- Skirt along the foot of an electronics cabinet, 800 mm deep. It hides the castors at one side and holds the toe block at the front corner.
- Datum: lower outer edge of the base frame, at half depth, 110 mm above the floor.
- The frame's side tube, 38 mm wide, has M6 threads in its underside, 19 mm in from the edge and 300 mm before and behind the datum.
- The toe block has a tongue 70 mm high and 55 mm long that enters the skirt's front end. Its M6 threads face outwards, 15 and 42 mm behind the cabinet's front and 47 mm below the frame.
- Toe and front kick plate end 16 mm above the floor.
- Castor wheels, 75 mm high, sweep to 26 mm inside the outer face. Bearer bars under the frame begin 55 mm inside it.
- Load: the toe's 1.4 kg, and knocks from feet and trolleys.
- One for each side, 80 a year.

This skirt needs a flat face outside, a seat under the frame and an open end for the toe's tongue. A channel gives all three. It is laser-cut from 2.66 mm DC01, folded and powder-coated, without tooling for 80 a year.

- The web is 94 mm high, from the frame down to the 16 mm line of toe and kick plate.
- The top flange is 45 mm wide. It covers the 38 mm tube and stops 10 mm short of the bearers. Two 7 mm holes take its M6 screws.
- The bottom flange stiffens the lower edge, where feet strike. It is only 18 mm wide, 8 mm clear of the castors' sweep. At 45 mm it would stand in the wheels' way.
- The tongue passes between the flanges with about 9 mm to spare at top and bottom. Two screws through the web hold it, 27 mm apart, so the toe cannot turn.

The toe's holes are repeated at the rear end. Turned round, the same piece then serves the other side, and the rear pair stays empty.

The part in CadQuery (millimetres):

```python
"""Runner."""

import cadquery as cq

HEAVY = 2.66  # sheet thickness
CLEAR = {2: 2.4, 2.5: 2.9, 3: 3.4, 4: 4.5, 5: 5.5, 6: 7, 8: 9, 10: 11, 12: 14, 16: 18}  # clearance holes by thread
DEPTH = 800
BASE_Z = 110
TUBE = 38
RING_SCREWS = (-300, 300)  # along the frame's side tube, from half depth
PLINTH_Z = 16
TONGUE_SCREWS = (15, 42)
RUNNER_TOP, RUNNER_FOOT = 45, 18

high = BASE_Z - PLINTH_Z
bend = 2 * HEAVY  # outside radius
runner = (
    cq.Workplane("XZ", origin=(0, DEPTH / 2, 0))
    .moveTo(-RUNNER_FOOT, -high)
    .lineTo(-bend, -high)
    .tangentArcPoint((0, bend - high), relative=False)
    .lineTo(0, -bend)
    .tangentArcPoint((-bend, 0), relative=False)
    .lineTo(-RUNNER_TOP, 0)
    .lineTo(-RUNNER_TOP, -HEAVY)
    .lineTo(-bend, -HEAVY)
    .tangentArcPoint((-HEAVY, -bend), relative=False)
    .lineTo(-HEAVY, bend - high)
    .tangentArcPoint((-bend, HEAVY - high), relative=False)
    .lineTo(-RUNNER_FOOT, HEAVY - high)
    .close()
    .extrude(DEPTH)
)

ring_holes = (
    cq.Workplane("XY")
    .pushPoints([(-TUBE / 2, y) for y in RING_SCREWS])
    .circle(CLEAR[6] / 2)
    .extrude(-HEAVY)
)
tongue_holes = (
    cq.Workplane("YZ")
    .pushPoints([(end * (DEPTH / 2 - y), -high / 2) for y in TONGUE_SCREWS for end in (-1, 1)])
    .circle(CLEAR[6] / 2)
    .extrude(-HEAVY)
)

result = runner.cut(ring_holes).cut(tongue_holes)
```
